The right-hand stripping blade of a cable tool has to lie 2 mm above the lever cheek that carries it, and this piece fills the gap and backs the blade. Coordinates run from the head's centre pin, y toward the nose, tool shut. The cheek has three round pegs of 2.5 mm: at (11.8, -11.0) and (14.8, 6.5), 0.65 mm proud, and at (13.1, -26.0), 0.5 mm proud. A 3 mm rivet clamps the stack at (13, -4.5), and an M2 screw holds the blade at (6.7, -14.5). The blade is 0.5 mm thick, its edge stands at x = 0.7 from y = -9 to -32.5, and its back tapers by 5° along the line of the first and third pegs. If something hard is caught, the edge pushes back with about 740 N. The head plate is 2.75 mm above the cheek and the lever needs 0.1 mm of play there. Output is 50,000 tools a year.

The gap fixes the thickness at 2 mm. DC01 sheet was chosen, since the piece is clamped flat, but it is too soft for the pegs that take the blade's thrust. Before it is made, the piece must change to C45 sheet, pierced, half-sheared and blanked soft, then hardened and tempered to about 45 HRC and blackened.

Half-shearing makes a pit below and a peg above in one hit. The pits fit over the cheek's pegs, and the new pegs repeat them one level up. The two beside the blade are 15 mm apart and take its thrust. Something hard caught level with one of them puts all 740 N on that 2.5 mm peg: about 150 MPa in shear, and 740 / (2.5 × 0.5) = 590 MPa under the blade's back, even if spread over the peg's full width. DC01 yields at 280 MPa at most, in shear at about 160, so its pegs would dent and let the blade back; C45 at 45 HRC yields only at about 1200 MPa. The straight back meets the round peg along a line, so it marks this steel too, but only until the hardness, about 4400 MPa, carries it: on a flat of 740 / (4400 × 0.5) = 0.34 mm, roughly 0.01 mm deep. Their pits have 0.1 mm of play and locate the piece. The far pit has 0.4 mm, so it cannot fight them.

Two pegs stand 0.65 mm high. They reach 2.65 mm above the cheek, ride on the head plate with the 0.1 mm asked for, and keep the 0.5 mm blade off it. The front edge stops at x = 3.3, behind the blade's bevel.

The part in CadQuery (millimetres):

```python
"""Blade packer."""

import cadquery as cq

NEST_T = 2
NEST_LAYERS = 5
SHIM_T = 1.5
FLOOR_T = 1.5
INSIDE = (NEST_LAYERS * NEST_T + SHIM_T + FLOOR_T) / 2  # inner faces of the head plates
RIVET_D = 3
PLAY = 0.1
LONG_STRIP = 12
BLADE_T = 0.5
BLADE_Y = (-9, -32.5)
CUTTER_Y = (-11, -23.5)
EDGE_Z = (LONG_STRIP + BLADE_T) / 2
END_PLAY = 0.2  # of a lever between the head plates
BLADE_SCREW_AT = (6.7, -14.5)
BLADE_HOLE = 2.2
BLADE_BACK = 4.1
BLADE_TAPER = 5
SEAT_X = 4
PACKER_T = 2
LEVER_RIVET_AT = (13, -4.5)
BLADE = cq.Location((*BLADE_SCREW_AT, 0), (0, 0, 1), BLADE_TAPER)
PEG_D, FAR_PEG_D, FAR_PEG_AT, RIDE_H = 2.5, 2.8, (14.8, 6.5), INSIDE - END_PLAY / 2 - (EDGE_Z - BLADE_T)
BLADE_PEGS = [
    ((BLADE * cq.Location((BLADE_BACK + PEG_D / 2, y, 0))).toTuple()[0][:2], high, PEG_D)
    for y, high in ((3, RIDE_H), (-12, BLADE_T))
]
SEAT_PEGS = [*BLADE_PEGS, (FAR_PEG_AT, RIDE_H, FAR_PEG_D)]  # the near pits locate the packer, the far one only clears the cheek's peg


def plate(thickness, *corners):
    """A polygonal plate; a corner's third number rounds it."""
    body = cq.Workplane("XY").polyline([c[:2] for c in corners]).close().extrude(thickness)
    for x, y, radius in (c for c in corners if len(c) == 3):
        body = body.edges("|Z").edges(cq.selectors.NearestToPointSelector((x, y, thickness / 2))).fillet(radius)
    return body


def add_pegs(body, thickness, pegs):
    """The half-shears: pegs on the top face, and their slightly wider pits on the far side."""
    for at, high, d in pegs:
        peg = cq.Workplane("XY", origin=(*at, thickness)).circle(d / 2).extrude(high)
        pit = cq.Workplane("XY", origin=(*at, 0)).circle((d + PLAY) / 2).extrude(high)
        body = body.union(peg).cut(pit)
    return body


edge = SEAT_X - 0.7

top, end = BLADE_Y[0], CUTTER_Y[1] - 1.2
part = plate(
    PACKER_T,
    (edge, top, 1), (7.5, top, 1.5), (11.5, 9.7, 2.5), (18, 9.7, 2.5),
    (18, -26, 3), (11.5, -30.6, 2), (5, end, 1), (edge, end, 1),
)
part = (
    part.faces(">Z").workplane(origin=(0, 0, PACKER_T))
    .pushPoints([LEVER_RIVET_AT]).hole(RIVET_D + PLAY)
)
part = (
    part.faces(">Z").workplane(origin=(0, 0, PACKER_T))
    .pushPoints([BLADE_SCREW_AT]).hole(BLADE_HOLE)
)
part = add_pegs(part, PACKER_T, SEAT_PEGS)

result = part
```
